This piece joins the cover and cap of a small servo and holds its drive; heights are from the cap seam, y is from the output axis toward the nearer end, and 100,000 are needed a year. It fits a 21.9 x 12.4 mm cut-out centred at y -4.75, meets the cover at 9.3, and lets 1 mm screws pass at x ±4.55, y 4.55 and -14.05. Below height 5.9 hang an 8 mm motor at y -10.73, with a 2.5 mm nose, and an 8.6 x 3 mm potentiometer at y 0, with a flat at y -3.7 and a 1.2 mm shaft; a 0.8 mm board lies at 0.6; above, gears of 4.45 and 4.72 mm radius stand at 6.7 (y -5.6) and 7.65 (y 0), the first on a 1 mm pin that starts at 4.35 and takes 22 N sideways, shared with the cover, in dry or damp air.

Gears above and drive parts below call for a deck between two open rooms. Both rooms core along the height, so a plain two-part mould makes the piece. Nylon fills the 0.8 mm walls; the mould is cut 0.7% small and the piece conditioned, because swelling would otherwise spread the gear centres.

The deck is 0.6 mm thick. Pads 0.2 and 1.15 mm high set the two gears' heights, and the tall one is flatted to clear the first wheel. The pin presses into a 0.98 mm blind bore, 2.35 mm deep, in a 3 mm boss that gives the thin deck enough grip on it.

Below, a cross wall faces the potentiometer's flat and limits its turning, while an arched cradle limits the motor's tilt. Both seats have 0.05 mm of play, so glue holds the two parts and the cap backs them. Their bores are 1.23 mm for the shaft and 2.53 mm for the nose, whose closer fit, 0.015 mm a side, centres the motor. Four lips, 1.2 mm high with 0.3 mm lead-ins, locate the cover.

The model, in CadQuery:

```python
"""Middle case. Walls and gear deck, with seats for motor, potentiometer and board under it; z = 0 is the lower seam.
DECK_TOP, DECK_Z, WHEEL_Z, PIN_Z and BOARD_Z count from the cap's underside, CAP_H below that seam."""

from math import radians, tan
import cadquery as cq

CASE_L = 21.5
CASE_W = 12
CAP_H = 3
MIDDLE_H = 9.3
END_Y = 6                                   # output axis to the nearer end wall
CASE_Y = END_Y - CASE_L / 2
CORNER_R, SEAM_BREAK = 0.8, 0.08
DRAFT = 0.5
NARROWING = MIDDLE_H * tan(radians(DRAFT))  # a side, from the lower seam to the upper
WALL, RIB_T, INNER_R = 0.8, 0.8, 0.25
LIP_H, COVER_LIP_H, LIP_PLAY = 0.6, 1.2, 0.05  # the cover meets its lips before it meets the gear pin
LEAD_IN, BREAK = 0.3, 0.15                  # where one piece enters another, and on other edges
SCREW_INSET = 1.45
BOSS_R = 1.35
SCREW_CLEAR_D = 1.15
SCREW_XY = [(sx * (CASE_W / 2 - SCREW_INSET), CASE_Y + sy * (CASE_L / 2 - SCREW_INSET)) for sx in (-1, 1) for sy in (-1, 1)]
DECK_TOP, DECK_T = 9.5, 0.6
DECK_Z = DECK_TOP - DECK_T
PAD_H, PAD_D, PAD_FLAT = 0.2, 3, 1          # thrust pads; the tall one is flatted to clear the first wheel
LIP_YS = [CASE_Y + side * (CASE_L / 2 - SCREW_INSET - BOSS_R - LIP_PLAY - RIB_T / 2) for side in (-1, 1)]  # against the bosses
PIN_Y = -5.6                                # the gear pin, from the output axis
TEETH = [(9, 48), (10, 44), (9, 27), (7, 22)]  # pinion and wheel, from the motor on
MOTOR_MODULE = 0.18
MOTOR_Y = PIN_Y - MOTOR_MODULE * sum(TEETH[0]) / 2
WHEEL_T = [0.6, 1.1, 1.9, 4]                # face widths
WHEEL_GAP = 0.35
WHEEL_Z = [DECK_TOP + PAD_H + sum(WHEEL_T[:k]) + k * WHEEL_GAP for k in range(4)]
PIN_D, SHAFT_D, BORE_PLAY = 1, 1.2, 0.03    # gear pin, potentiometer shaft, and the play of what spins on them
PIN_Z = 7.35
PIN_BOSS_D = 3
PIN_PRESS = 0.02
MOTOR_D = 8
MOTOR_NOSE_D = 2.5
POT_D = 8.6
POT_FLAT_Y = -3.7
SEAT_PLAY = 0.05
NOSE_PLAY = 0.03
POT_RIB_H, CRADLE_H, CRADLE_Y = 2.9, 3, -8.6
BOARD_T = 0.8
BOARD_PLAY = 0.15
BOARD_Z = CAP_H + LIP_H
LEDGE_X, LEDGE_Y = POT_D / 2 + SEAT_PLAY, -6.6


def level(z, y=0):
    return cq.Workplane("XY", origin=(0, y, z))


def room(inset, boss_r):
    """The plan of the room inside the walls and the screw bosses."""
    field = 2 * (2 * SCREW_INSET + boss_r)
    corner = cq.Sketch().rect(field, field).vertices().fillet(boss_r)
    return (
        cq.Sketch()
        .rect(CASE_W - 2 * inset, CASE_L - 2 * inset)
        .rarray(CASE_W + 2 * SCREW_INSET, CASE_L + 2 * SCREW_INSET, 2, 2)
        .face(corner, mode="s")
        .reset()
    )


def pocket_rib(x, y, size_x, size_y, z):
    """A rib of the potentiometer's pocket, hanging from z, with a lead-in on the side of the output axis."""
    return (
        level(z)
        .center(x, y)
        .rect(size_x, size_y)
        .extrude(-POT_RIB_H, taper=DRAFT)
        .faces("<Z")
        .edges(cq.selectors.NearestToPointSelector((0, 0, z - POT_RIB_H)))
        .chamfer(LEAD_IN)
    )


deck, top, reach = DECK_Z - CAP_H, DECK_TOP - CAP_H, CASE_W / 2 - WALL / 2
case = (
    level(0, CASE_Y)
    .placeSketch(cq.Sketch().rect(CASE_W, CASE_L).vertices().fillet(CORNER_R))
    .extrude(MIDDLE_H, taper=DRAFT)
    .faces("<Z or >Z")
    .edges()
    .chamfer(SEAM_BREAK)
)

# Sunk deck, four lips for the cover, and the pads that the first two gears run on
lip_x = CASE_W / 2 - NARROWING - WALL - LIP_PLAY - RIB_T / 2
lip_foot = 2 * RIB_T + 2 * (MIDDLE_H - top) * tan(radians(DRAFT))
lip_roots = (
    level(top)
    .pushPoints([(side * (lip_x + RIB_T / 2), y + (RIB_T if y > 0 else -RIB_T) / 2) for side in (-1, 1) for y in LIP_YS])
    .rect(lip_foot, lip_foot)
    .extrude(MIDDLE_H - top, taper=DRAFT)
)
sunk = (
    level(MIDDLE_H, CASE_Y)
    .placeSketch(room(NARROWING + WALL + LIP_PLAY, BOSS_R + LIP_PLAY))
    .extrude(top - MIDDLE_H, taper=DRAFT)
    .cut(lip_roots)
)
lips = (
    level(MIDDLE_H)
    .pushPoints([(side * lip_x, y) for side in (-1, 1) for y in LIP_YS])
    .rect(RIB_T, RIB_T)
    .extrude(COVER_LIP_H)
)
case = case.cut(sunk).union(lips).faces(">Z").edges().chamfer(LEAD_IN)
tall_pad = (
    level(top)
    .circle(PAD_D / 2)
    .extrude(WHEEL_Z[1] - DECK_TOP)
    .cut(level(top, -PAD_FLAT - PAD_D / 2).rect(PAD_D, PAD_D).extrude(WHEEL_Z[1] - DECK_TOP))
)
case = case.union(level(top, PIN_Y).circle(PAD_D / 2).extrude(PAD_H)).union(tall_pad)

# Room under the deck
case = case.cut(
    level(0, CASE_Y)
    .placeSketch(room(WALL, BOSS_R))
    .extrude(deck, taper=DRAFT)
    .faces(">Z")
    .edges()
    .fillet(INNER_R)
)

# Potentiometer pocket: a cross wall on its flat, an end rib and two side ribs
ledge_x, ledge_w = (LEDGE_X + reach) / 2, reach - LEDGE_X
case = case.union(pocket_rib(0, POT_FLAT_Y - SEAT_PLAY - RIB_T / 2, 2 * reach, RIB_T, deck))
case = case.union(pocket_rib(0, ledge_x, RIB_T, ledge_w, deck))
for side in (-1, 1):
    case = case.union(pocket_rib(side * ledge_x, 0, ledge_w, RIB_T, deck))
    # Ribs over and behind the board
    case = case.union(
        level(deck)
        .center(side * ledge_x, LEDGE_Y)
        .rect(ledge_w, RIB_T)
        .extrude(BOARD_Z + BOARD_T + BOARD_PLAY - DECK_Z, taper=DRAFT)
    )
    case = case.union(
        level(deck)
        .center(side * ledge_x, CRADLE_Y)
        .rect(ledge_w, RIB_T + 2 * LIP_PLAY)
        .extrude(BOARD_Z - DECK_Z, taper=DRAFT)
    )
case = case.union(level(deck, PIN_Y).circle(PIN_BOSS_D / 2).extrude(PIN_Z - WALL - DECK_Z, taper=DRAFT))

# Motor cradle: an arched wall across the case, and a shallow groove in the end wall
arch = (
    level(deck, MOTOR_Y)
    .circle(MOTOR_D / 2 + WALL)
    .extrude(-CRADLE_H, taper=DRAFT)
    .cut(level(deck, CRADLE_Y - CASE_L / 2).box(CASE_W, CASE_L, 3 * CRADLE_H))
    .union(level(deck, CRADLE_Y).rect(2 * (LEDGE_X + 2 * BREAK), RIB_T).extrude(-CRADLE_H, taper=DRAFT))
    .copyWorkplane(cq.Workplane("YX", origin=(0, MOTOR_Y, deck - CRADLE_H)))
    .cskHole(MOTOR_D, MOTOR_D + 2 * (SEAT_PLAY + LEAD_IN), 82, CRADLE_H)
)
case = case.union(arch)
case = case.cut(level(deck, MOTOR_Y).circle(MOTOR_D / 2 + SEAT_PLAY).extrude(-deck, taper=-DRAFT))

# Bores for the potentiometer's shaft and the motor's nose, the pin's seat and the screws' ways
for y, d in ((0, SHAFT_D + BORE_PLAY), (MOTOR_Y, MOTOR_NOSE_D + NOSE_PLAY)):
    case = case.copyWorkplane(cq.Workplane("YX", origin=(0, y, deck))).cskHole(
        d, d + 2 * LEAD_IN, 110, WHEEL_Z[1] - DECK_Z
    )
case = case.copyWorkplane(level(top + PAD_H, PIN_Y)).cskHole(
    PIN_D - PIN_PRESS, PIN_D + 2 * LEAD_IN, 110, WHEEL_Z[0] - PIN_Z
)
ways = (
    level(MIDDLE_H / 2)
    .pushPoints(SCREW_XY)
    .circle(SCREW_CLEAR_D / 2)
    .extrude(MIDDLE_H / 2, both=True, taper=-DRAFT)
)

result = case.cut(ways)
```
